A pool robot has a toothed track on each side, and this part covers it and keeps the drive pulley from sliding out. Measured out from the robot's mid-plane, up from the floor and along from its middle, the track runs 181 to 209 mm out. Its lugs top out 146 mm up over the middle and 89 mm up toward the ends. The pulley, on an axis 113 mm up, ends 212.6 mm out. So do the pulleys of the two rollers, 65 mm across, at ±191 along and 52.5 up. Inside the track lies a frame 427 mm long and 45 mm high, centred 54 mm up, which reaches 224.5 mm out. Its four posts end 213 mm out and take 4.2 mm screws: two 9.4 mm round ones at ±104 along and 49 up, and two at ±62.6 along and 104.6 up. On the upper two sit eccentrics, which also end 212.6 mm out; idlers 40 mm across turn on them, 1.5 mm off the centres of the posts. An 11 mm cable crosses above the middle, 158 mm up. Stay within 232 mm out. It lives in chlorinated water and sun; we need 20,000 a year, for left and right.

Sun and chlorine point to ASA, and 20,000 a year to an injection mould. The shape is the same from front to back, so one mould serves both sides.

The skin is 2.5 mm thick and ends 228 mm out. A hump rises to 157 mm over the drive pulley and falls to a lip at 93 mm, whose underside clears the lugs by 1.2 mm. The lower part is shallow and only wraps the outer edge of the frame. A half-round notch in the crest lets the cable through.

Four wells, 14 mm across, stand on the posts and sink the screw heads. The lower two reach 2 mm over their round posts and so locate the cover before any screw goes in. In the middle a ring, 20.4 mm across, stands 0.4 mm off the end of the pulley: close enough to keep it in, with play enough to turn freely.

CAD program (build123d, mm):

```python
"""Side cover. x runs along the robot from its middle, y up from the floor, and z out from the mid-plane, so UP and DOWN below mean outward and inward."""

import functools
import math
from build123d import *

WALL = 2.5
DRAFT = 0.6  # degrees, on bosses, ribs and bores
CLEAR = {2.9: 3.2, 3: 3.4, 3.5: 3.9, 4: 4.5, 4.2: 4.6, 6: 6.4}
ROOT_R = 1
AXLE_Z = 52.5
SLIDE_PLAY = 0.15
PITCH = 10
ROLLER_TEETH = 20
DRIVE_TEETH = 18
TRACK_BAND = 2
ROLLER_R, DRIVE_R = (teeth * PITCH / (2 * math.pi) for teeth in (ROLLER_TEETH, DRIVE_TEETH))
DRIVE_Z = 113
IDLER_Y = 61.3
IDLER_R = 20
IDLER_PITCH_R = IDLER_R + TRACK_BAND / 2
IDLER_Z = AXLE_Z + ROLLER_R + IDLER_PITCH_R
THROW = 1.5
THROW_ANGLE = 30
IDLER_POST_Y, IDLER_POST_Z = IDLER_Y + THROW * math.cos(math.radians(THROW_ANGLE)), IDLER_Z - THROW * math.sin(math.radians(THROW_ANGLE))
SPINDLE_D = 20.4
SIDE_IN, SIDE_NOSE_IN, SIDE_OUT, SIDE_ROUND = 184, 213, 228, 9
NOSE_Y, NOSE_Z, NOSE_R = 192, 56, 29.5
LIP_Z, LIP_END, LIP_CORNER = 93, 204, 11
HUMP_Z, HUMP_R, HUMP_BLEND = 157, 115, 40
LOW_POSTS, IDLER_POSTS = [(s * 104, 49) for s in (-1, 1)], [(s * IDLER_POST_Y, IDLER_POST_Z) for s in (-1, 1)]
SIDE_POSTS = IDLER_POSTS + LOW_POSTS
POST_D, POST_BORE, POST_PILOT = 14, 9.4, 2
CABLE_D, CABLE_Z = 11, 158
UP = Vector(0, 0, 1)
DOWN = Vector(0, 0, -1)


def slope(angle=DRAFT):
    return math.tan(math.radians(angle))


def peg(at, way, d, length, draft=DRAFT):
    """A round boss or core pin: d across where it starts, and narrower along its way."""
    if not draft:
        return Solid.make_cylinder(d / 2, length, Plane(at, z_dir=way))
    return Solid.make_cone(d / 2, d / 2 - length * slope(draft), length, Plane(at, z_dir=way))


def rings_at(part, z, least):
    """The round edges of a part at a height, from a radius up."""
    return [edge for edge in part.edges().filter_by(GeomType.CIRCLE) if edge.is_closed and abs(edge.arc_center.Z - z) < 0.01 and edge.radius >= least]


def hump_body(inset=0):
    """The upper part of a side cover, with its lips and hump, or the room inset behind its skin."""
    with BuildPart() as hump:
        with BuildSketch(Plane.XY.offset(SIDE_IN - inset)) as outline:
            with Locations((0, HUMP_Z - HUMP_R)):
                Circle(HUMP_R - inset)
            Rectangle(500, 2 * (NOSE_Z + 10), mode=Mode.SUBTRACT)
            with Locations((0, NOSE_Z - 20)):
                Rectangle(500, LIP_Z - inset - NOSE_Z + 20, align=(Align.CENTER, Align.MIN))
            fillet([v for v in outline.vertices() if abs(v.X) < HUMP_R and abs(v.Y - LIP_Z + inset) < 0.01], HUMP_BLEND + inset)
        extrude(amount=SIDE_OUT - SIDE_IN, taper=1)
        fillet([e for e in hump.edges().group_by(Axis.Z)[-1] if e.center().Y > LIP_Z - 10], SIDE_ROUND - inset)
    return hump.part


def nose_body(inset=0):
    """The shallow lower part of a side cover, round at both ends, or the room inset behind its skin."""
    with BuildPart() as nose:
        with BuildSketch(Plane.XY.offset(SIDE_NOSE_IN - inset)):
            with Locations((0, NOSE_Z)):
                SlotCenterToCenter(2 * NOSE_Y, 2 * (NOSE_R - inset))
        extrude(amount=SIDE_OUT - SIDE_NOSE_IN, taper=1.5)
        fillet(nose.edges().group_by(Axis.Z)[-1], SIDE_ROUND - 2 - inset)
    return nose.part


def lip_zone(inset=0):
    """Where the deep lip of a side cover stands, which ends in a round corner above each roller, or the room inset behind its end walls."""
    half = [(LIP_END - 1.5, SIDE_IN - 0.5), (LIP_END, SIDE_NOSE_IN), (LIP_END - 0.3, SIDE_OUT + 2)]
    if inset:
        half = [(LIP_END + 5, SIDE_IN - 4), (LIP_END + 5, SIDE_NOSE_IN), (LIP_END - inset, SIDE_NOSE_IN), (LIP_END - inset - 0.3, SIDE_OUT + 2)]
    outline = Face(Wire.make_polygon([(x, NOSE_Z + 15 - inset, z) for x, z in half + [(-x, z) for x, z in half[::-1]]]))
    if not inset:
        outline = outline.fillet_2d(LIP_CORNER, outline.vertices().group_by(Axis.Z)[0])
    return Solid.extrude(outline, (0, 120, 0))


def cable_groove(grow=0):
    return peg((0, CABLE_Z, SIDE_OUT + 1), DOWN, CABLE_D + 2 + 2 * grow, 50, 1)


@functools.cache
def make_side_cover():
    inner = SIDE_OUT - WALL
    with BuildPart() as cover:
        add(hump_body() & lip_zone())
        add(nose_body())
        add(cable_groove(), mode=Mode.SUBTRACT)
        add((hump_body(WALL) & lip_zone(WALL)) - cable_groove(WALL), mode=Mode.SUBTRACT)
        add(nose_body(WALL), mode=Mode.SUBTRACT)
        # Screw wells, which stand on the posts of the side frame; the lower two go over theirs as pilots
        add([peg((x, y, SIDE_NOSE_IN), UP, POST_D, inner - SIDE_NOSE_IN, -1) for x, y in SIDE_POSTS])
        add([peg((x, y, SIDE_NOSE_IN), DOWN, POST_D, POST_PILOT) for x, y in LOW_POSTS])
        add([peg((x, y, SIDE_NOSE_IN), DOWN, POST_BORE + SLIDE_PLAY, POST_PILOT, -8) for x, y in LOW_POSTS], mode=Mode.SUBTRACT)
        add([peg((x, y, SIDE_NOSE_IN + WALL), UP, POST_BORE, 15, -1) for x, y in SIDE_POSTS], mode=Mode.SUBTRACT)
        add([peg((x, y, SIDE_NOSE_IN), UP, CLEAR[4.2], WALL, 0) for x, y in SIDE_POSTS], mode=Mode.SUBTRACT)
        # A ring keeps the drive pulley in
        add(peg((0, DRIVE_Z, SIDE_NOSE_IN), UP, SPINDLE_D, inner - SIDE_NOSE_IN, -DRAFT))
        add(peg((0, DRIVE_Z, SIDE_NOSE_IN), UP, SPINDLE_D - 2.8, inner - SIDE_NOSE_IN), mode=Mode.SUBTRACT)
        fillet([edge for edge in rings_at(cover, inner, POST_D / 2) if edge.radius < POST_D / 2 + 1], ROOT_R)
    return cover.part


result = make_side_cover()
```
